Tail fairing of a racing quadcopter. Datum: the frame's underside, z = 0, on the body axis.

- Above it the body is 95 mm round with four flats 86 mm apart. The frame, 91.2 mm round and 82.2 mm over its flats, rests on the tail.
- Behind each flat stands a post, outer face 39.2 mm from the axis, with an M2 thread at z = −20.
- Four arms leave between the flats. Under each run three 2.6 mm wires, side by side, out to 130 mm.
- Motor cans, 39.5 mm across, sit at 155 mm with their tops at z = −9. The tail must pass them from below.
- Blades sweep below z = −18 from 53 mm outward.
- The end, at z = −88, stands over a 39.8 mm spigot, 10 mm high, and carries 3 kg.
- A 5 x 20 mm antenna ferrule hangs 33 mm out under one of the arms, from z = −20 down.
- Cooling air and a service plug need openings.

Sun, dry weather; 300 a year.

The shell narrows from 95 mm to a 44 mm ring at z = −88. ASA suits parts left in the sun, and printing suits 300 a year.

It is printed wide end down, so the four wire channels lie on the bed as arches. Each is 13 mm wide and 13.5 mm deep with 1.6 mm walls, leaving 9.8 mm for wires that take 8.2 mm. Beyond 118 mm it bevels until only its two side walls are left, 5 mm deep. They end at 135 mm, just short of the motor can, so the tail still slides up past it. From 120.5 mm outward the channel has no floor: the wires' last 9.5 mm lie open, 15 mm above the blades, and must be taped to the arm.

An inner flange, 2.4 mm thick, carries the frame. A pad on each flat meets its post, and a counterbore sinks the M2 head below the skin. Four pointed windows, 16 x 40 mm, let air out and a service plug in. Four ribs at the end guide the spigot. The antenna's ferrule sits in a saddle with tunnels for two cable ties.

The part in build123d (millimetres):

```python
"""Tail."""

from build123d import *

REACH = 155  # body axis to motor axis
BODY_R, FLAT, CROWN_R = 47.5, 43, 85
WALL = 1.6
SIDE_Z, SIDE_SEAT, SIDE_HEAD_D, PAD_W = 20, 40.8, 4.4, 9  # M2 side screws in DIN 974 counterbores, SIDE_Z below the frame's underside
ARM_HALF = 6.5
TAIL = [(BODY_R, 0), (46, -20), (41.8, -40), (35, -62), (28.8, -75)]
TAIL_END, TAIL_WALL, TAIL_FLANGE = (22, -88), 1.8, 3.4
SPIGOT_H = 10
GUIDE_W = 4
TAIL_WINDOW = (16, -78, -38)  # width, square end, point
STRIP_H, STRIP_WALL = 13.5, 1.6
STRIP_END = [(118, -STRIP_H - 1), (127, -5), (135, -5), (135, 0)]  # the side walls stop where they still pass the motor can
FLARE = [(38, 9), (41.5, 5.4), (45, 2.8), (49, 1.1), (54, 0.25), *[(x, 0) for x in (61, 70, 82, 98, 118, 140)]]  # a channel and its root: distance, swell
M2_CLEAR = 2.4
POST_OUT = 39.2
POST_LOW = -25
FERRULE_AT, FERRULE_D, FERRULE_L = (-33, 0, -20), 5, 20  # the antenna's stalk ends in a ferrule inside the tail; X runs along an arm here, not to a flat
SADDLE_ZS, TIE_ZS, TIE_W, TIE_T, TIE_R = (-21, -37), (-24.5, -33.5), 2.5, 1, 37.6  # two cable ties draw it into a saddle


def outline(inset):
    """The body's cross-section, so far inside the skin."""
    with BuildSketch() as section:
        Circle(BODY_R - inset)
        for place in PolarLocations(CROWN_R - FLAT, 4).local_locations:
            with Locations(place):
                Circle(CROWN_R - inset, mode=Mode.INTERSECT)
    return section.sketch


def ogive(profile, tangents, rest, inset=None, crown=CROWN_R):
    """A profile turned about Z, closed through the points in rest; with inset, the four flats are cut on it."""
    with BuildPart() as body:
        with BuildSketch(Plane.XZ):
            with BuildLine():
                Spline(profile, tangents=tangents)
                Polyline(profile[-1], *rest, profile[0])
            make_face()
        revolve()
        if inset is not None:
            with BuildSketch(Plane.XY.offset(-100)):
                Circle(BODY_R + 10)
                for place in PolarLocations(crown - FLAT, 4).local_locations:
                    with Locations(place):
                        Circle(crown - inset, mode=Mode.INTERSECT)
            extrude(amount=400, mode=Mode.INTERSECT)
    return body.part


def slope(a, b):
    return b[0] - a[0], b[1] - a[1]


def arch(rows, side=1):
    """Half ellipses along X through rows (x, half width, height), on that side of z = 0."""
    with BuildPart() as body:
        for x, half, height in rows:
            with BuildSketch(Plane((x, 0, 0), x_dir=(0, 0, -side), z_dir=(1, 0, 0))):
                Ellipse(height, half)
        loft()
        split(bisect_by=Plane.XY, keep=Keep.TOP if side > 0 else Keep.BOTTOM)
    return body.part


def channel(half, height, side, end):
    """A wire channel along X, still solid, flared at its root and cut off along the points in end."""
    with BuildPart() as body:
        add(arch([(x, half + swell, height + swell) for x, swell in FLARE], side))
        with BuildSketch(Plane.XZ):
            Polygon((end[0][0], side * 30), *end, (end[-1][0], -side), (REACH + 1, -side), (REACH + 1, side * 30), align=None)
        extrude(amount=half + 1, both=True, mode=Mode.SUBTRACT)
    return body.part


def window(width, square, point, length=BODY_R):
    """The cutter of a pointed window, along X."""
    with BuildPart() as body:
        with BuildSketch(Plane((10, 0, square), x_dir=(0, 0, 1 if point > square else -1), z_dir=(1, 0, 0))):
            Ellipse(abs(point - square), width / 2)
            split(bisect_by=Plane.YZ)
        extrude(amount=length)
    return body.part


def side_hole(z):
    """The cutter of a counterbored hole for an M2 side screw, along X."""
    with BuildPart() as body:
        with BuildSketch(Plane.YZ.offset(POST_OUT - 1)), Locations((0, z)):
            Circle(M2_CLEAR / 2)
        extrude(amount=5)
        with BuildSketch(Plane.YZ.offset(SIDE_SEAT)), Locations((0, z)):
            Circle(SIDE_HEAD_D / 2)
        extrude(amount=5)
    return body.part


def ridge(points, width):
    """An outline of (x, z) points, drawn out to a width along Y."""
    with BuildPart() as body:
        with BuildSketch(Plane.XZ):
            Polygon(*points, align=None)
        extrude(amount=width / 2, both=True)
    return body.part


def saddle():
    """The antenna's seat on the wall at +X, with tunnels for its cable ties."""
    centre, (top, low) = -FERRULE_AT[0], SADDLE_ZS
    face = centre + FERRULE_D / 4
    with BuildPart() as seat:
        add(ridge([(face, top), (BODY_R, top + BODY_R - face), (BODY_R, low), (face, low)], FERRULE_D))
        with Locations((centre, 0, low)):
            Cylinder(FERRULE_D / 2, 2 * FERRULE_L, mode=Mode.SUBTRACT)
        with Locations(*[(TIE_R, 0, z) for z in TIE_ZS]):
            Box(TIE_T + 0.8, FERRULE_D, TIE_W + 0.8, align=(Align.MIN, Align.CENTER, Align.CENTER), mode=Mode.SUBTRACT)
    return seat.part


ways = [(0, -1), slope(TAIL[-1], TAIL_END)]
end_r, end_z = TAIL_END
bore = end_r - TAIL_WALL + 0.05
with BuildPart() as room:
    add(ogive([(r - TAIL_WALL, z) for r, z in TAIL], ways, [(end_r - TAIL_WALL, end_z), (0, end_z), (0, 0)], WALL))
    with BuildSketch():  # the frame rests on this flange
        Circle(BODY_R)
        add(outline(TAIL_FLANGE), mode=Mode.SUBTRACT)
    extrude(amount=-2.4, mode=Mode.SUBTRACT)
    with PolarLocations(0, 4):
        add(ridge([(FLAT, 0), (POST_OUT + 0.6, 0), (POST_OUT, -2), (POST_OUT, POST_LOW), (FLAT, POST_LOW - 3)], PAD_W), mode=Mode.SUBTRACT)
        add(ridge([(bore, end_z), (bore, end_z + SPIGOT_H), (FLAT, end_z + SPIGOT_H + FLAT - bore), (FLAT, end_z)], GUIDE_W), mode=Mode.SUBTRACT)
    add(saddle(), rotation=(0, 0, 135), mode=Mode.SUBTRACT)
with BuildPart() as tail:
    add(ogive(TAIL, ways, [TAIL_END, (0, end_z), (0, 0)], 0))
    with PolarLocations(0, 4, 45):
        add(channel(ARM_HALF, STRIP_H, -1, STRIP_END))
    add(room.part, mode=Mode.SUBTRACT)
    with PolarLocations(0, 4, 45):
        add(arch([(x, ARM_HALF - STRIP_WALL, STRIP_H - STRIP_WALL) for x in (FLARE[0][0], REACH)], -1), mode=Mode.SUBTRACT)
        add(window(*TAIL_WINDOW), mode=Mode.SUBTRACT)
    with PolarLocations(0, 4):
        add(side_hole(-SIDE_Z), mode=Mode.SUBTRACT)

result = tail.part
```
